This is the heavy part of a pressure cooker's regulator. It sits loosely on a vent pipe and lifts to let steam out. Heights are from its own underside.

- Moving mass: 73 g in all, of which the other parts make up 15 g.
- Pipe: mouth at height 10.5; the 9 mm bead that guides the weight lies between 4.5 and 7.5. Lift: 2.
- An M4 pin with a sealing cone hangs from a seat at height 14.1; its head is 6.4 across.
- A knob stands on the weight's top at 20.5. Its socket is 18.4 across and 12.7 deep, its lower edge 24 across.
- A clip of 0.5 mm wire springs out to 25 across, centred at 1.55, and is pushed in from below.
- Steam from the mouth, through 6.5 mm² when open, must leave downward with almost no back pressure.
- Wet, hot, washed by hand. 100,000 a year.

I need 58 g in a small, clean shape, so it is solid 304 turned from bar.

Most of the metal is in a low band, 36 mm across, which keeps the centre of gravity down on the pipe. Above it an 18 mm core fills the knob's socket. With its holes the piece has about 7.3 cm³, which is 58 g.

The 9.6 mm bore runs on the pipe's 9 mm bead. That leaves only a thin ring for the steam, so six flutes, 4 mm across, are sunk around the bore from below. They reach 11.5 mm up, past the pipe's mouth, and add about 66 mm², ten times the open vent. The steam turns over the mouth and leaves underneath, away from the hand.

The pin's seat is the end of the bore, with a 4.2 mm hole on to the top. Near the underside, a 25 mm groove, 0.7 mm wide, holds the clip behind a 23.5 mm mouth.

CAD program (FreeCAD, mm):

```python
"""Weight."""

import FreeCAD as App
import Part
from FreeCAD import Vector
from math import radians, tan

BOSS_Z = 243.5
VENT_D = 3.4
PIPE_H = 15.5
WEIGHT_Z, WEIGHT_D, BAND_H, SHOULDER_H, KNOB_D = 248.5, 36, 3.5, 7.5, 24.5
CORE_D, CORE_H, WEIGHT_BORE, PIN_HOLE = 18, 20.5, 9.6, 4.2  # the bore runs on the pipe's bead
FLUTES, FLUTE_D, FLUTE_R, FLUTE_H = 6, 4, 6, 11.5  # they let the steam past the bead, with ten times the area of the open vent
MOUTH_D, GROOVE_D, GROOVE_W, GROOVE_Z = 23.5, 25, 0.7, 1.2
PIN_HEAD_D = 6.4
PIN_HEAD_H = 1
CONE = tan(radians(30))
PIN_Z = round(BOSS_Z + PIPE_H - WEIGHT_Z + (PIN_HEAD_D - VENT_D) / 2 / CONE + PIN_HEAD_H, 2)

WEIGHT_LINE = [(WEIGHT_D / 2 - 0.5, 0), (WEIGHT_D / 2, 0.5), (WEIGHT_D / 2, BAND_H), (KNOB_D / 2, SHOULDER_H), (CORE_D / 2, SHOULDER_H), (CORE_D / 2, CORE_H - 0.5), (CORE_D / 2 - 0.5, CORE_H)]


def turned(line):
    points = [Vector(x, 0, z) for x, z in line]
    face = Part.Face(Part.makePolygon(points + points[:1]))
    return face.revolve(Vector(0, 0, 0), Vector(0, 0, 1), 360)


r, g, roof = WEIGHT_BORE / 2, GROOVE_D / 2, GROOVE_Z + GROOVE_W
weight = turned(WEIGHT_LINE + [(PIN_HOLE / 2, CORE_H), (PIN_HOLE / 2, PIN_Z), (r, PIN_Z), (r, roof), (g, roof), (g, GROOVE_Z), (MOUTH_D / 2, GROOVE_Z), (MOUTH_D / 2, 0)])

# a flute with its conical end
flute = turned([(0, -FLUTE_H), (FLUTE_D / 2, -FLUTE_H), (FLUTE_D / 2, FLUTE_H), (0, FLUTE_H + FLUTE_D / 2 * tan(radians(31)))])
flute = flute.translated(Vector(FLUTE_R, 0, 0))
flutes = [flute.rotated(Vector(0, 0, 0), Vector(0, 0, 1), i * 360 / FLUTES) for i in range(FLUTES)]

result = weight.cut(flutes).removeSplitter()
Part.show(result)
```
